A pillow block must be nudged toward a toothed rack to set the mesh, and then held there. Please design the abutment for its adjusting screw.

The datum is the top front edge of the steel plate that carries the bearing. That plate is 110 mm wide and 15 thick. The bearing stands on a 10 mm shim; its foot is 18 mm high, and the foot's end face is 38 mm behind the edge. The screw is a headless M10 × 50 that pushes on the middle of that face, 19 mm above the datum. It is locked by a 5 mm nut on the bearing's side and mustn't stick out in front.

The teeth push back with up to 2 kN per bearing. We build 20 machines with two bearings each, so 40 a year.

A small upright plate on the front edge of the bearing's plate is the shortest path for the force. I laser-cut it from S235 and weld it on, then drill and tap it so the thread isn't distorted.

Thickness follows from the screw: 50 mm less the 38 to the foot leaves 12 mm, so the screw ends flush and has more than one diameter of thread.

The plate is 48 mm high. Its lower 15 mm cover the edge it is welded to, and the M10 hole is 34 mm up, 19 above the datum. At 100 mm wide it is 5 mm narrower on each side than the plate behind it, which gives the upright welds a ledge. The 2 kN at 19 mm bend it with 38 N m, or 16 MPa. The upper corners are cut off by 6 mm so hands don't catch on them.

CAD program (CadQuery, mm):

```python
"""Riser jack plate. y points up from its lower edge, 15 mm below the datum; z points forward from the face that is welded on."""

import cadquery as cq

FRAME_TUBE = (200, 200, 10, 12)
CARRIAGE_TUBE = (100, 100, 8, 10)
BIG = FRAME_TUBE[0]
SMALL = CARRIAGE_TUBE[0]
RUNWAY_Z = 3140
BEAM_TOP = RUNWAY_Z + BIG / 2
PAD_SEAT = 15
RAIL_Z = BEAM_TOP + PAD_SEAT
BLOCK_H = 42
FOOT = (100, 220, 20)
FOOT_Z = RAIL_Z + BLOCK_H
CAR_LOW = FOOT_Z + FOOT[2]
CAR_TOP = CAR_LOW + SMALL
DECK = (110, 650, 10)
DECK_T = DECK[2]
REDUCER_HALF = 125
SHAFT_Z = CAR_TOP + 3 * DECK_T + REDUCER_HALF
PILLOW_H = 49.2
PILLOW_FOOT = 18
RISER_PLATE, SHIM, RISER_JACK = (110, 260, 15), (80, 240, 10), (100, 48, 12)  # each shim is milled to set its bearing's height
SHIM_Z = SHAFT_Z - PILLOW_H - SHIM[2]
RISER_TOP = SHIM_Z - RISER_PLATE[2]
RISER_JACK_Z, JACK_CORNER = SHAFT_Z - PILLOW_H + PILLOW_FOOT / 2, 6

result = (
    cq.Workplane("XY")
    .box(*RISER_JACK, centered=(True, False, False))
    .edges("|Z and >Y")
    .chamfer(JACK_CORNER)
    .faces(">Z")
    .workplane(origin=(0, RISER_JACK_Z - RISER_TOP, RISER_JACK[2]))
    .hole(10)
)
```
